Design the end wall of a see-through guard. The guard stands on a sewing machine's table and keeps fingers away from a slide that pushes cloth strips towards the operator. The operator must be able to see whether a strip is in place.

The front and rear walls are 6 mm acrylic, with their inner faces 220 mm apart. The roof is 6 mm acrylic too, and its underside is 101 mm above the table. Each end wall closes the space between these three and stands on the table. No cable, screw or moving part passes through it.

Expect lint, wiping with a damp cloth and the odd knock from a hand. Each guard has two ends, so 600 a year.

This wall has to close an opening of 220 x 101 mm, stay clear and become one with three acrylic neighbours. Acrylic is the natural choice, since solvent cement then joins all the walls without screws or brackets.

I cut it by laser from 6 mm sheet. The thickness matches the other walls and gives a 6 mm wide bonding face along both upright edges and the top. The laser leaves these edges square, and no mould is needed. It also leaves them stressed, and solvent cement would craze them, so the cut walls are annealed at 80 °C for two hours and cooled slowly before they are joined.

The outline is a plain rectangle that fits between the front and rear walls and under the roof. It has no holes, because nothing passes through. With no left or right hand, the same piece closes both ends.

The part in FreeCAD (millimetres):

```python
"""Guard side. Heights count from the floor, with the table's top at z = 875; y runs to the rear from the needle."""

import FreeCAD as App
import Part
from FreeCAD import Vector

TOP = 875
GUARD_Y = (-36, 196)
GUARD_H = 107
PANE = 6


def block(x, y, z):
    return Part.makeBox(x[1] - x[0], y[1] - y[0], z[1] - z[0], Vector(x[0], y[0], z[0]))


GUARD_Z = (TOP, TOP + GUARD_H - PANE)


def make_guard_side():
    return block((0, PANE), (GUARD_Y[0] + PANE, GUARD_Y[1] - PANE), GUARD_Z)


result = make_guard_side()
Part.show(result)
```
